Requirements for the seal between a small two-stroke cylinder and its silencer:

- Cylinder port face: 25 x 52 mm, flat, with a 17 mm port in the middle.
- Silencer flange: 28 x 54 mm, corner radius 9 mm. Its underside has a round recess, 20.2 mm in diameter and 1 mm deep, about the port.
- Two M5 screws, 19 mm to each side of the port's centre on the long axis, pull the faces together.
- Hot exhaust gas, pulses and vibration. It must not shrink or burn away, or the screws would lose their tension.
- The two faces are machined or cut, not ground.
- Two per aircraft, 100 a year, plus spares.

Fibre gaskets settle with heat and let the screws go slack. Soft copper doesn't burn, and it yields enough to fill small marks in the faces. I cut it by laser from 0.5 mm sheet; thin sheet has little thickness to creep.

The outline follows the flange, 28 x 54 mm with 9 mm corners, so a misplaced gasket shows at once. The port hole is 17 mm, the same as the cylinder's, and leaves no edge in the gas.

Sealing happens only where both faces touch, outside the 20.2 mm recess. The narrowest place is at the long sides, where the cylinder's face ends 12.5 mm from the centre: 2.4 mm of contact. Toward the screws it is about 6 mm. The screw holes are 5.5 mm, and the two M5 screws locate the piece.

The model, in FreeCAD:

```python
"""Exhaust gasket."""

import FreeCAD as App
import Part
from FreeCAD import Vector

BOTH = (1, -1)
CLEAR = {2: 2.4, 2.2: 2.5, 2.9: 3.2, 3: 3.4, 4: 4.5, 5: 5.5, 6: 6.6}  # holes for screws
PORT_BORE = 17
PORT_BOLTS = 38
FLANGE = (28, 54, 4)
GASKET_THICK = 0.5


def holes(points, d, thick):
    return [Part.makeCylinder(d / 2, thick + 2, Vector(x, y, -1)) for x, y in points]


PORT_SCREWS = [(0, end * PORT_BOLTS / 2) for end in BOTH]


def port_plate(thick, port):
    width, length = FLANGE[:2]
    plate = Part.makeBox(width, length, thick, Vector(-width / 2, -length / 2, 0))
    corners = [e for e in plate.Edges if e.BoundBox.ZLength > thick / 2]
    plate = plate.makeFillet(9, corners)
    return plate.cut(holes([(0, 0)], port, thick) + holes(PORT_SCREWS, CLEAR[5], thick))


def make_exhaust_gasket():
    return port_plate(GASKET_THICK, PORT_BORE)


result = make_exhaust_gasket()
Part.show(result)
```
